This part holds the clockwork of a small wind-up toy together. Measure x forward from the winding axis and z up from the part's underside.

- Three upright arbors stand on it: a 2.8 mm foot at x = 0 and 1.5 mm pivots at x = 12 and 20. A 0.5 mm plate, the leg carrier, with its underside at z = 11.5 holds their tops. It has slots of 0.9 × 2.2 mm at x = -11.15 and 29.15, y = ±2.2.
- A lengthwise shaft lies at z = 2.7. It needs a bearing on its 1.1 mm journal (x = 22.2 to 24.6). Next to that sits a pinion 5.2 mm across, up to x = 26.6, with 0.2 mm float. A bush with a 2.4 mm spigot seats against a face at x = 29.5.
- The mainspring, 26 mm wide, clasps an upright 12.6 mm wide whose inner face is at x = -10.8.

Loads: 100 N rearward on the bush, and 0.34 N m through the spring. Indoor use; 50,000 a year.

A U with two end walls and open sides suits these neighbours: the walls carry the spring and the bush, and the 26 mm coil can bulge past a body only 12.6 mm wide. It is stamped and folded from 0.7 mm stainless 304, which leaves 0.2 mm of play in the slots.

The shaft's inner bearing is a tongue, 3.6 mm wide, lanced from the floor and bent up at x = 22.9. The window that it leaves is needed anyway, since the pinion reaches down to z = 0.1, below the floor's top. It ends 0.5 mm past the pinion at full float.

Four tapered lugs find the plate's slots and are twisted 35° above it, which puts no end load on the walls.

The 100 N fall is the hard case. Taken as a strip propped at floor and plate, the front wall sees about 185 N mm, or 225 MPa beside the bush hole. That is near the yield of annealed 304, so a small set is possible and needs a test.

CAD program (FreeCAD, mm):

```python
"""Frame."""

import FreeCAD as App
import Part
from FreeCAD import Vector

DECK = 30  # top of the leg carrier
BASE = 18  # underside of the frame
PLAY = 0.1  # on the diameter of running and riveted holes
LEAD = 0.3
MAIN_MODULE, MAIN_TEETH, SECOND_LEAVES = 0.6, 32, 8
MODULE = 0.5
SECOND_TEETH = 23
CROWN_LEAVES = 9
SECOND_X = MAIN_MODULE * (MAIN_TEETH + SECOND_LEAVES) / 2
CROWN_X = SECOND_X + MODULE * (SECOND_TEETH + CROWN_LEAVES) / 2
SHAFT_Z = 20.7
PIVOT_D = 1.5
PIVOT_HOLE = PIVOT_D + PLAY
FRAME_T, FRAME_W, REAR, FRONT = 0.7, 12.6, -11.5, 29.5
LUG_W, LUG_Y, LUG_NECK, LUG_TIP, LUG_TWIST = 2, 2.2, 0.7, 0.3, 35  # two tapered lugs on each wall are twisted over the carrier
TONGUE_X, TONGUE_W, TONGUE_H = 22.9, 3.6, 5  # inner bearing of the weight shaft
WINDOW_FROM, WINDOW_TO, RELIEF = 21.8, 27.3, 0.9  # the opening that the tongue leaves in the floor; it ends 0.5 past the pinion at full float
CARRIER_T = 0.5
CEILING = DECK - CARRIER_T
FOOT_D = 2.8
TAIL_D = 1.1
BUSH_D = 2.4
SIDES = (1, -1)
WALLS = (REAR + FRAME_T / 2, FRONT - FRAME_T / 2)
LUGS = [(x, side * LUG_Y) for x in WALLS for side in SIDES]
NECK_STEPS = 8  # sections along the twist of a neck


def lug(twist):
    """A root in the carrier's slot, a neck that is twisted, and a tapered tip."""
    x, y = FRAME_T / 2, LUG_W / 2
    axis = Vector(0, 0, 1)
    root = Part.makeBox(FRAME_T, LUG_W, CARRIER_T, Vector(-x, -y, 0))
    sections = []
    for i in range(NECK_STEPS + 1):
        part = i / NECK_STEPS
        z = CARRIER_T + LUG_NECK * part
        section = Part.makePolygon([Vector(-x, -y, z), Vector(x, -y, z), Vector(x, y, z), Vector(-x, y, z), Vector(-x, -y, z)])
        sections.append(section.rotated(Vector(0, 0, 0), axis, twist * part))
    neck = Part.makeLoft(sections, True)
    z = CARRIER_T + LUG_NECK
    outline = Part.makePolygon([
        Vector(-x, -y, z),
        Vector(-x, y, z),
        Vector(-x, y - LEAD, z + LUG_TIP),
        Vector(-x, LEAD - y, z + LUG_TIP),
        Vector(-x, -y, z),
    ])
    tip = Part.Face(outline).extrude(Vector(FRAME_T, 0, 0)).rotated(Vector(0, 0, 0), axis, twist)
    return root.multiFuse([neck, tip])


def rounded_box(x_from, x_to, z_from, z_to, width, radius, bends):
    """A box across the frame, with its lower edges rounded at the given x."""
    box = Part.makeBox(x_to - x_from, width, z_to - z_from, Vector(x_from, -width / 2, z_from))
    edges = [
        e for e in box.Edges
        if abs(e.CenterOfMass.z - z_from) < 1e-6
        and abs(e.CenterOfMass.y) < 1e-6
        and any(abs(e.CenterOfMass.x - x) < 1e-6 for x in bends)
    ]
    return box.makeFillet(radius, edges)


twisted = True

height, mid = CEILING - BASE, FRAME_T / 2
inner_r, outer_r = 2 * mid, 4 * mid

outside = rounded_box(REAR, FRONT, 0, height, FRAME_W, outer_r, (REAR, FRONT))
rear, front = REAR + FRAME_T, FRONT - FRAME_T
inside = rounded_box(rear, front, FRAME_T, height, FRAME_W, inner_r, (rear, front))
frame = outside.cut(inside)

# the tongue is lanced out of the floor, and the pinion dips into its window
window_w = TONGUE_W + 2 * RELIEF
frame = frame.cut(Part.makeBox(WINDOW_TO - WINDOW_FROM, window_w, FRAME_T, Vector(WINDOW_FROM, -window_w / 2, 0)))
tongue_end = TONGUE_X + FRAME_T
tongue = rounded_box(WINDOW_FROM, tongue_end, 0, TONGUE_H, TONGUE_W, outer_r, (tongue_end,))
tongue = tongue.cut(rounded_box(WINDOW_FROM, TONGUE_X, FRAME_T, TONGUE_H, TONGUE_W, inner_r, (TONGUE_X,)))

lugs = [lug(LUG_TWIST * twisted).translated(Vector(x, y, height)) for x, y in LUGS]
frame = frame.multiFuse([tongue] + lugs).removeSplitter()

for x, d in ((0, FOOT_D + PLAY), (SECOND_X, PIVOT_HOLE), (CROWN_X, PIVOT_HOLE)):
    frame = frame.cut(Part.makeCylinder(d / 2, FRAME_T, Vector(x, 0, 0)))
for x, d in ((TONGUE_X, TAIL_D + PLAY), (FRONT - FRAME_T, BUSH_D + PLAY)):
    frame = frame.cut(Part.makeCylinder(d / 2, FRAME_T, Vector(x, 0, SHAFT_Z - BASE), Vector(1, 0, 0)))

result = frame
Part.show(result)
```
